In a high-vacuum pump a thin carbon-fibre tube spins at 60,000 rpm between fixed grooved walls. Design the piece that carries the tube on the shaft. Take z = 0 as the plane 3 mm above the shaft's shoulder.
- Shaft: 34.12 across, with a shoulder 38 across at z −3. The next rotor disc, with a hub 44 across, rests on this piece at z 10.
- Tube: 93 inside, 96 outside, 39 long, 27 g. Its upper end is at z 6 and the rest hangs below. It grows 0.033 in radius at speed.
- Neither the joint with the tube nor the seat on the shaft may loosen at speed or at 90 °C.
- A fixed housing tube, 44 inside and 49 outside, ends at z −2.
- The wall round it has a bore of 96.8, and all of it stands in vacuum.

At speed this hub's own mass pulls it outward and tries to loosen it from the shaft. So I keep metal near the bore and take it away further out. The boss is 42 across and fills the whole 13 mm between shoulder and next disc. It clears the fixed housing tube by 1 mm all round. Between diameters 52 and 89 the disc is dished 2.5 deep on both faces, which leaves a web of 2.

The rim is 92.97 across, with 0.03 for adhesive, and a lip of 96 stops the tube at z 6. I estimate that the rim grows 0.037 in radius at speed against the tube's 0.033, so the bond is pressed rather than peeled. The tube must be glued on before the hub is shrunk onto the shaft, with an epoxy that stands the heat of that step. The shrink fit opens the bore by about 0.11 and the rim by about half of that, 0.06, to 93.03 across. Afterwards the tube would no longer pass over the rim; glued on first, it is pressed all the harder.

7075-T6 has the strength for the shrink fit: 0.12 on a 34 bore means about 250 MPa of hoop stress, half of its yield. Every face is round, so it is turned throughout.

CAD program (OpenSCAD, mm):

```openscad
// Drag hub. Its long boss and thin web keep the shrink seat tight at speed.

$fn = 192;

EDGE = 0.3;  // break on turned edges
SHAFT_D = 34;
DRAG_HUB_H = 7;
DRAG_BOSS_D = 42;
DRAG_BOSS_OUT = 3;
DRAG_DISH = [52, 89, 2.5];  // bore, outside, depth
SLEEVE_IN = 93;
SLEEVE_OUT = 96;
eps = 0.01;

module ring(bore, outside, height) {
    rotate_extrude()
        translate([bore / 2, 0])
            square([(outside - bore) / 2, height]);
}

// Half section, with its square outer corners broken.
module drag_hub_section(bore = SHAFT_D) {
    inner = bore / 2;
    boss = DRAG_BOSS_D / 2;
    seat = (SLEEVE_IN - 0.03) / 2;
    rim = SLEEVE_OUT / 2;
    bottom = -DRAG_BOSS_OUT;
    top = DRAG_HUB_H + DRAG_BOSS_OUT;

    polygon([
        [inner, bottom + EDGE], [inner + EDGE, bottom],
        [boss - EDGE, bottom], [boss, bottom + EDGE],
        [boss, 0],
        [seat - EDGE, 0], [seat, EDGE],
        [seat, DRAG_HUB_H - 1],
        [rim - EDGE, DRAG_HUB_H - 1], [rim, DRAG_HUB_H - 1 + EDGE],
        [rim, DRAG_HUB_H - EDGE], [rim - EDGE, DRAG_HUB_H],
        [boss, DRAG_HUB_H],
        [boss, top - EDGE], [boss - EDGE, top],
        [inner + EDGE, top], [inner, top - EDGE]
    ]);
}

difference() {
    rotate_extrude() drag_hub_section();

    // dishes in both faces of the web
    for (z = [-eps, DRAG_HUB_H - DRAG_DISH[2]])
        translate([0, 0, z])
            ring(DRAG_DISH[0], DRAG_DISH[1], DRAG_DISH[2] + eps);
}
```
